We want the outer body of a small servo motor: it grips the stator and lines up both end brackets. Datum: its front face.

- Stator: steel stack, 37.05 mm in diameter, 7.5 to 37.5 mm behind the datum, with a 2 mm wide tab, 0.8 high, at 300°. It must not slip at 80 K of warming, under the motor's peak torque of 0.95 N m. The body may be heated to 150 °C for fitting.
- Brackets: front spigot 36 mm, rear spigot 37 mm, both 1.5 long. The rear one seats at 45.5 mm. Two M3 tie screws on 45 mm at 135° and 315°.
- Two M4 x 12 motor screws with 7 mm heads, on 46 mm at 45° and 225°, go in from behind the front bracket and need 17 mm of free length.
- Connector on top, 20 mm above the axis: a block 11 wide at x = −6, from 38 to 43 mm, slid in from the rear with its leads. One M2 screw at x = −12.5, 33 mm back.

3,000 a year.

The section hardly changes along its length, so it is extruded in 6063-T6, cut to 45.5 mm and bored. The outside is 40 mm square, leaving 1.5 mm at the flats.

The bore is 37.00 mm, which gives 0.05 mm of interference on the stack. At 150 °C it opens by about 0.11 mm and slips on. At 80 K of warming it loses 0.034 mm against the steel and still grips. The mean hoop stress is 0.05 / 37 x 69,000 = 93 MPa, against a yield strength near 170. The pull is nearly the same all round, though, so a thin wall is stressed more: about 165 MPa at the flats.

The front 7.5 mm is bored only to 36 mm. That centres the front bracket and makes a shoulder for the stack. The rear bracket centres in the stator's own bore.

Two corners are scooped for the motor screws, and milled wider over the first 17 mm to pass their heads. There a bore of 37.00 mm would leave a wall of only 0.8 mm over the stack. For stretch, the wall round this section counts as some 2.3 mm, so the 0.8 mm would see about 93 x 2.3 / 0.8 = 270 MPa and yield. The bore is therefore opened to 37.2 mm from 7.5 to 22 mm, so that only the 15.5 mm behind grip the stack. The relief ends 5 mm behind the scoops, because the wall just ahead of the grip is stretched along with it. Over those 5 mm the stretch falls to about half, so the 0.7 mm left at the scoops, the thinnest place, sees some 93 x 2.2 / 0.7 / 2 = 146 MPa. Warm, with 0.016 mm of interference left, the 15.5 mm press with about 0.016 / 37 x 69,000 x 1.5 / 18.5 = 2.4 MPa, which at a friction of 0.15 holds some 12 N m, against 0.95. A notch 11.6 mm wide, open at the rear, lets connector and leads slide in.

The model, in build123d:

```python
"""Motor frame. Shrunk on the rear half of the stack; one bore centres the stator and the rear bracket.

z = 0 is the frame's front face. FRAME_END, STACK_AT, NOTCH_AT and BASE_SCREWS count from the motor's face, FRONT_T in front of it.
"""

import math
from build123d import *

PITCH = {2: 0.4, 2.5: 0.45, 3: 0.5, 4: 0.7, 6: 1.0}  # ISO 261 coarse threads
CLEARANCE = {2: 2.4, 2.5: 2.9, 3: 3.4, 4: 4.5, 6: 6.6}
LEAD_IN = 0.3
MOTOR_SIDE, MOTOR_R = 40, 2.5
MOTOR_CIRCLE = 46
MOTOR_SCREW = 4
MOTOR_SCREW_L = 12
TIE_CIRCLE = 45
TIE_ANGLES = (135, 315)
TIE_SCREW = 3
FRONT_T = 5
FRONT_SPIGOT_D = 36
FRAME_END, FRAME_SCOOP_R = 50.5, 3.7
FRAME_SCOOP_L = MOTOR_SCREW_L + MOTOR_SCREW + 1  # so far the frame's scoops are milled wider, to let the motor screws in
SCOOP_X, SCOOP_Y, SCOOP_R, SCOOP_EDGE_R = 13.4, 14, 3, 0.8
STATOR_D = 37
STACK_AT = 12.5
RELIEF_D, RELIEF_PAST = 37.2, 5  # frees the stack where the wide scoops thin the wall, and that far behind them
TAB_ANGLE, TAB_W, TAB_H, TAB_PLAY = 300, 2, 0.8, 0.2  # keys the stack in the frame
SMALL_SCREW = 2
POWER_X = -6
BASE_SCREWS = ((-12.5, 38), (3.5, 53))
BASE_THREAD = 3.7
NOTCH_W, NOTCH_AT, NOTCH_R, NOTCH_DEPTH = 11.6, 42.5, 1.5, 6.5  # the connector's way into the frame


def polar(radius, angle):
    return radius * math.cos(math.radians(angle)), radius * math.sin(math.radians(angle))


def spots(circle, angles):
    return [polar(circle / 2, angle) for angle in angles]


def chamfered(corners):
    """(diameter, z) points of a turned outline; a third number chamfers that corner."""
    points = []
    for k, (d, z, *size) in enumerate(corners):
        if not size:
            points.append((d, z))
            continue
        for other in (corners[k - 1], corners[(k + 1) % len(corners)]):
            share = size[0] / math.hypot((other[0] - d) / 2, other[1] - z)
            points.append((d + (other[0] - d) * share, z + (other[1] - z) * share))
    return points


def half_section(corners):
    """The sketch that is revolved about z."""
    with BuildSketch(Plane.XZ) as sketch:
        with BuildLine():
            Polyline([(d / 2, z) for d, z in chamfered(corners)], close=True)
        make_face()
    return sketch.sketch


def tap_drill(size):
    return round(size - PITCH[size], 2)


def tap_drill_depth(size, depth):
    return depth + 2.5 * PITCH[size]


def tapped_holes(places, size, depth):
    with Locations(*places):
        Hole(size / 2, depth)
        Hole(tap_drill(size) / 2, tap_drill_depth(size, depth))


def through_holes(circle, angles, d, start, end):
    with BuildSketch(Plane.XY.offset(start)) as sketch:
        with Locations(*spots(circle, angles)):
            Circle(d / 2)
    extrude(sketch.sketch, end - start, mode=Mode.SUBTRACT)


def corner_cut(x, y, radius, turn=0):
    """All that lies beyond x and y, with its corner rounded."""
    with BuildSketch() as sketch:
        with Locations(Rot(0, 0, turn) * Pos(x, y)):
            RectangleRounded(MOTOR_SIDE, MOTOR_SIDE, radius, align=Align.MIN)
    return sketch.sketch


def motor_outline(x, y, radius, top=0.0):
    """The motor's square, with two corners scooped for the mounting screws, and that much higher at the top."""
    with BuildSketch() as sketch:
        with Locations((0, top / 2)):
            RectangleRounded(MOTOR_SIDE, MOTOR_SIDE + top, MOTOR_R)
        add([corner_cut(x, y, radius, turn) for turn in (0, 180)], mode=Mode.SUBTRACT)
        fillet([v for v in sketch.vertices() if v.X * v.Y > 0 and max(abs(v.X), abs(v.Y)) > MOTOR_SIDE / 2 - 0.01], SCOOP_EDGE_R)
    return sketch.sketch


MOTOR_TOP = MOTOR_SIDE / 2
FRAME_L, FRAME_SCOOP = FRAME_END - FRONT_T, polar(MOTOR_CIRCLE / 2, 45)[0] - FRAME_SCOOP_R
RELIEF_END = FRAME_SCOOP_L + RELIEF_PAST
FRAME_BORE = [(STATOR_D, FRAME_L, LEAD_IN), (STATOR_D, RELIEF_END), (RELIEF_D, RELIEF_END), (RELIEF_D, STACK_AT - FRONT_T),
              (FRONT_SPIGOT_D, STACK_AT - FRONT_T), (FRONT_SPIGOT_D, 0)]


def tab(play=0.0):
    """The laminations' key or, with play, its way in the frame."""
    with BuildSketch() as sketch:
        with Locations(Rot(0, 0, TAB_ANGLE)):
            RectangleRounded(STATOR_D / 2 + TAB_H + play, TAB_W + play, 0.3, align=(Align.MIN, Align.CENTER))
    return sketch.sketch


def lead_notch(start, end):
    """Opens the top wall between two lengths, for the power connector's block and its leads."""
    with BuildSketch(Plane.XZ.offset(-MOTOR_TOP)) as sketch:
        with Locations((POWER_X, (start + end) / 2)):
            RectangleRounded(NOTCH_W, end - start, NOTCH_R)
    extrude(sketch.sketch, NOTCH_DEPTH, mode=Mode.SUBTRACT)


def base_screw_hole(screw, face):
    x, station = BASE_SCREWS[screw]
    tapped_holes([Pos(x, MOTOR_TOP, station - face) * Rot(-90, 0, 0)], SMALL_SCREW, BASE_THREAD)


with BuildPart() as frame:
    extrude(motor_outline(FRAME_SCOOP, FRAME_SCOOP, FRAME_SCOOP_R), FRAME_SCOOP_L)
    extrude(Pos(0, 0, FRAME_SCOOP_L) * motor_outline(SCOOP_X, SCOOP_Y, SCOOP_R), FRAME_L - FRAME_SCOOP_L)
    extrude(tab(TAB_PLAY), FRAME_L, mode=Mode.SUBTRACT)
    revolve(half_section([(0, FRAME_L + 1), (STATOR_D + 1, FRAME_L + 1), (STATOR_D + 1, FRAME_L), *FRAME_BORE, (0, 0)]), Axis.Z, mode=Mode.SUBTRACT)
    through_holes(TIE_CIRCLE, TIE_ANGLES, CLEARANCE[TIE_SCREW], 0, FRAME_L)
    lead_notch(NOTCH_AT - FRONT_T, FRAME_L + 2 * NOTCH_R)
    base_screw_hole(0, FRONT_T)

result = frame.part
```
